- Carries the waist motor of a small robot beside the joint's axis, and sets the tension of its belt.
- Datum: the joint's upright axis, x forward.
- Above: four posts with M4 threads on a 62 mm square round the axis.
- Below: servo motor, 0.84 kg, shaft up, at x = -81 nominal. Pilot Ø50 x 2.5, four screws M4 on Ø70 at 45°, ears 6 thick.
- Belt: centre distance to be adjustable by about 3 mm in all; 66 N pull at peak torque.
- A cable sleeve, Ø20, which turns with the joint, ends on the axis inside the plate's thickness. An 8 mm cable bundle leaves it and stays in place when the plate is taken out.
- Also to be carried: an M4 earth screw at (-42, -33) and an M4 cable post at (-81, -34.5).
- The way in is an opening 174 x 82 from below.

The belt's adjustment belongs in this plate, since posts and motor have fixed holes. Four slots, 4.5 wide with 3 mm between their end centres, let plate and motor slide along x.

I laser cut it from 4 mm S235 and zinc plate it. In steel, 4 mm holds M4 threads well enough for the motor screws, which come from below through the ears, so no nuts are needed above. The earth screw and cable post use tapped holes too.

The outline is 152 x 78 and passes the 82 mm opening. A Ø50.3 hole locates the motor's pilot. The hole round the sleeve is Ø24: 2 mm clear, and still 0.25 when the plate is slid to either end. From it a 12 mm slot runs out to one edge, so the plate comes off the 8 mm bundle sideways, and the bundle stays threaded through the joint.

The part in build123d (millimetres):

```python
"""J1 motor plate."""

import math
from collections import namedtuple
from build123d import *

def bolt_circle(diameter, count, start=0, centre=(0, 0)):
    turns = [math.radians(start + 360 * k / count) for k in range(count)]
    return tuple((centre[0] + diameter / 2 * math.cos(t), centre[1] + diameter / 2 * math.sin(t)) for t in turns)


def corners(length, width, centre=(0, 0)):
    return tuple((centre[0] + u * length / 2, centre[1] + v * width / 2) for u, v in ((-1, -1), (1, -1), (1, 1), (-1, 1)))


def oblong(x0, x1, y0, y1, radius):
    """The four rounds (x, y, radius) of a rounded rectangle."""
    return [(x0 + radius, y0 + radius, radius), (x1 - radius, y0 + radius, radius), (x1 - radius, y1 - radius, radius), (x0 + radius, y1 - radius, radius)]


CENTRE = ((0, 0),)
Faced = namedtuple("Faced", "plane size spots stock", defaults=(CENTRE, 3))
Pocket = namedtuple("Pocket", "plane size radius depth spots cored", defaults=(CENTRE, False))
Grooved = namedtuple("Grooved", "plane radius ends width depth spots", defaults=(CENTRE,))  # an arc between two angles, with round ends
Bored = namedtuple("Bored", "plane d depth cored fit spots", defaults=(0, False, CENTRE))  # fit: H7 with a lead-in
Counterbored = namedtuple("Counterbored", "plane d depth spots")
SpotFaced = namedtuple("SpotFaced", "plane d depth spots")  # a seat for screw heads inside a casting, reached through a hole
Reamed = namedtuple("Reamed", "plane d depth spots")
Tapped = namedtuple("Tapped", "plane d depth spots", defaults=(CENTRE,))
PITCH = {2.5: 0.45, 3: 0.5, 4: 0.7, 5: 0.8, 8: 1.25, 10: 1}  # M10 is fine, for screw plugs
TAP_DRILL = {2.5: 2.05, 3: 2.5, 4: 3.3, 5: 4.2, 8: 6.8, 10: 9}
CLEARANCE = {2.5: 2.9, 3: 3.4, 4: 4.5, 5: 5.5, 8: 9}
DRILL_POINT, TAP_RUN_OUT, REAM_RUN_OUT, REAM_STOCK = 140, 3, 1, 0.2  # degrees, pitches, mm, mm
LEAD_IN = 0.5
Reducer = namedtuple("Reducer", "flange rim screw bolts body depth face output out_screw out_bolts bore shaft hub hub_length well", defaults=(0,))
J1_GEAR = Reducer(95, (0, 8), 3, bolt_circle(84, 12), 74, 25.5, 19, 62, 4, bolt_circle(46, 8), 21, 26, 34, 6, 3.5)
Servo = namedtuple("Servo", "frame stator brake encoder ear pilot screw bolts shaft shaft_length sockets")
J1_SERVO = Servo(60, 58, 0, 20, 6, 50, 4, bolt_circle(70, 4, 45), 11, 28, True)
BELT_PITCH = 3
J1_BELT = (40, 40, 94)


def pitch_radius(teeth):
    return teeth * BELT_PITCH / math.tau


def belt_centres(belt):
    straight = (belt[2] - (belt[0] + belt[1]) / 2) * BELT_PITCH / 2
    return straight - (pitch_radius(belt[0]) - pitch_radius(belt[1])) ** 2 / (2 * straight)


HANGERS = corners(62, 62)
J1_PLATE, J1_PLATE_THICK, BELT_SLOT = (-113, 39, 78), 4, 3  # from x, to x, width; travel that tightens a belt
J1_MOTOR_X = -belt_centres(J1_BELT)
CABLE_SLOT = 12  # lets the motor plate come off the harness sideways
EARTH_SCREW = (-42, -33)
STILT_SPOT = (J1_MOTOR_X, -34.5)


def outline(rounds, inset=0):
    """A face bounded by arcs (x, y, radius), anticlockwise, and their tangents. A negative radius is a hollow."""
    normals = []
    for (x0, y0, r0), (x1, y1, r1) in zip(rounds, rounds[1:] + rounds[:1]):
        turn = math.atan2(y1 - y0, x1 - x0) - math.acos((r0 - r1) / math.hypot(x1 - x0, y1 - y0))
        normals.append(Vector(math.cos(turn), math.sin(turn)))
    arcs = []
    for (x, y, full), before, after in zip(rounds, normals[-1:] + normals, normals):
        radius = full - inset if full < 0 else max(full - inset, 3)
        centre = Vector(x, y) - (before + after) * ((radius - full + inset) / (1 + before.dot(after)) if radius != full - inset else 0)
        arcs.append((centre + before * radius, centre + after * radius, Vector(-before.Y, before.X)))
    with BuildSketch() as sketch:
        with BuildLine():
            for (start, end, heading), following in zip(arcs, arcs[1:] + arcs[:1]):
                TangentArc(start, end, tangent=heading)
                Line(end, following[0])
        make_face()
    return sketch.face()


def blocks(plane, size, low, high, spots=CENTRE, radius=0):
    with BuildPart() as group:
        with BuildSketch(plane.offset(low)), Locations(*spots):
            RectangleRounded(*size, radius) if radius else Rectangle(*size)
        extrude(amount=high - low)
    return group.part


def arc_slot(radius, ends, width):
    with BuildSketch() as sketch:
        with BuildLine(mode=Mode.PRIVATE) as middle:
            CenterArc((0, 0), radius, ends[0], ends[1] - ends[0])
        SlotArc(middle.edge(), width)
    return sketch.face()


def revolved(points):
    """A half section (radius, z) turned about z."""
    with BuildPart() as body:
        with BuildSketch(Plane.XZ):
            Polygon(*points, align=None)
        revolve(axis=Axis.Z)
    return body.part


XY = Plane.XY


def drill_point(d):
    return d / 2 / math.tan(math.radians(DRILL_POINT / 2))


def pilot_hole(cut):
    """Diameter and full depth of the drill that makes a hole, or goes before its tap or reamer."""
    if isinstance(cut, Tapped):
        return TAP_DRILL[cut.d], cut.depth + TAP_RUN_OUT * PITCH[cut.d]
    if isinstance(cut, Reamed):
        return round(cut.d - REAM_STOCK, 1), cut.depth + REAM_RUN_OUT
    return cut.d, cut.depth


def hole_section(cut):
    r = cut.d / 2
    if isinstance(cut, Bored) and cut.fit:
        return [(0, 0), (r + LEAD_IN, 0), (r, -LEAD_IN), (r, -cut.depth), (0, -cut.depth)]
    if isinstance(cut, (Bored, Counterbored, SpotFaced)):
        return [(0, 0), (r, 0), (r, -cut.depth), (0, -cut.depth)]
    d, depth = pilot_hole(cut)
    below = [(d / 2, -cut.depth), (d / 2, -depth)] if d < cut.d else []
    return [(0, 0), (r, 0), (r, -cut.depth), *below, (0, -depth - drill_point(d))]


def motor_plate(rounds, thickness, servo, motor_x, screw, slots, cable_way=0):
    with BuildPart() as blank:
        with BuildSketch():
            add(outline(rounds))
            with Locations((motor_x, 0)):
                Circle(servo.pilot / 2 + 0.15, mode=Mode.SUBTRACT)
            with Locations(*slots):
                SlotCenterToCenter(BELT_SLOT, CLEARANCE[screw], mode=Mode.SUBTRACT)
            if cable_way:
                Circle(cable_way / 2, mode=Mode.SUBTRACT)
                Rectangle(CABLE_SLOT, J1_PLATE[2], align=(Align.CENTER, Align.MAX), mode=Mode.SUBTRACT)
        extrude(amount=thickness)
    return blank.part


J1_MOTOR_BOLTS = tuple((x + J1_MOTOR_X, y) for x, y in J1_SERVO.bolts)
J1_PLATE_CUTS = [Tapped(XY.offset(J1_PLATE_THICK), 4, 6, (*J1_MOTOR_BOLTS, EARTH_SCREW, STILT_SPOT))]


def j1_plate_blank():
    x0, x1, width = J1_PLATE
    return motor_plate(oblong(x0, x1, -width / 2, width / 2, 6), J1_PLATE_THICK, J1_SERVO, J1_MOTOR_X, 4, HANGERS, J1_GEAR.bore + 3)


blank = j1_plate_blank()
cuts = J1_PLATE_CUTS

with BuildPart() as piece:
    add(blank)
    for cut in cuts:
        if isinstance(cut, Faced):
            add(blocks(cut.plane, cut.size, 0, cut.stock, cut.spots), mode=Mode.SUBTRACT)
        elif isinstance(cut, Pocket):
            add(blocks(cut.plane, cut.size, -cut.depth, 0, cut.spots, cut.radius), mode=Mode.SUBTRACT)
        elif isinstance(cut, Grooved):
            extrude(cut.plane * arc_slot(cut.radius, cut.ends, cut.width), cut.depth, dir=-cut.plane.z_dir, mode=Mode.SUBTRACT)
        else:
            hole = revolved(hole_section(cut))
            with Locations(cut.plane), Locations(*cut.spots):
                add(hole, mode=Mode.SUBTRACT)

result = piece.part
```
